We need the carrier for a small robot's battery and motor controller. It closes the opening in the robot's floor from below and comes out downward for service.

Datum: middle of the opening, on the floor's underside; x right, y forward, mm. The opening is 197 (x) by 192 (y). The floor round it is flat to x ±104 and y ±130. Six M3 threads in it face down, at (±85, ±102), (0, -102) and (15, 102).

The controller board, 150 x 96, has holes for M3 at (±70, -88) and (±70, -2), and needs air under it. The battery's holder has four M3 threads at (±71, 39) and (±71, 69); being folded, it can be up to 0.8 out in x at each side. The battery weighs 0.6 kg and pushes forward with about 26 N when the robot hits a wall.

The ground is 33 below the datum, and 25 must stay free under the screw heads. Dry rooms. 200 a year.

With 8 mm between the floor and the clearance line, the tray should be thin and have nothing hanging from it. A flat 2 mm plate of 5052-H32, laser-cut and not bent, leaves 6 mm for screw heads.

It measures 208 x 216 mm with 8 mm corners. That fills the flat of the floor in x and laps the opening by 5.5 mm at the sides and 12 mm at the ends, where the screws are.

Six 3.4 mm holes follow the floor's threads. Because one of them stands 15 mm off the middle, the tray can't be fitted back to front. Four 4.2 mm holes take press-in standoffs, which lift the controller. The battery holder's screws pass through slots 5 mm long in x, which take up the 0.8 mm error of its folds. The 26 N is shared by four M3 screws and is no load for them.

The part in CadQuery (millimetres):

```python
"""Tray. It carries battery and controller, and comes out downward; the motors come out through the same hatch.
z = 0 is the tray's underside, 2 mm below the datum on the floor's underside; x and y are the datum's."""

import cadquery as cq

SIDES = (-1, 1)
T = 2
CLEAR_M3 = 3.4
CLINCH_HOLE = 4.2
SLOT_PLAY = 1.6  # a slot is so much longer than wide where bends add up
TRAY_SIZE = (208, 216)
TRAY_SCREW_AT = (85, 102)
TRAY_KEY = 15
CONTROLLER_Y = -45
CONTROLLER_HOLES = (140, 86)
BATTERY_Y = 54
STRAP_SCREWS = (142, 30)


def grid(x, y, across, along):
    return [(x + i * across / 2, y + j * along / 2) for i in SIDES for j in SIDES]


CONTROLLER_POSTS = grid(0, CONTROLLER_Y, *CONTROLLER_HOLES)
STRAP_HOLES = grid(0, BATTERY_Y, *STRAP_SCREWS)
TRAY_SCREWS = [*grid(0, 0, *(2 * at for at in TRAY_SCREW_AT)), (0, -TRAY_SCREW_AT[1]), (TRAY_KEY, TRAY_SCREW_AT[1])]


def holes(diameter, places):
    return cq.Workplane("XY").pushPoints(places).circle(diameter / 2).extrude(T)


def slots(width, places, angle=0):
    return cq.Workplane("XY").pushPoints(places).slot2D(SLOT_PLAY + width, width, angle).extrude(T)


tray = (
    cq.Workplane("XY")
    .rect(*TRAY_SIZE)
    .extrude(T)
    .edges("|Z")
    .fillet(8)
    .cut(holes(CLINCH_HOLE, CONTROLLER_POSTS))
    .cut(holes(CLEAR_M3, TRAY_SCREWS))
    .cut(slots(CLEAR_M3, STRAP_HOLES))
)

result = tray
```
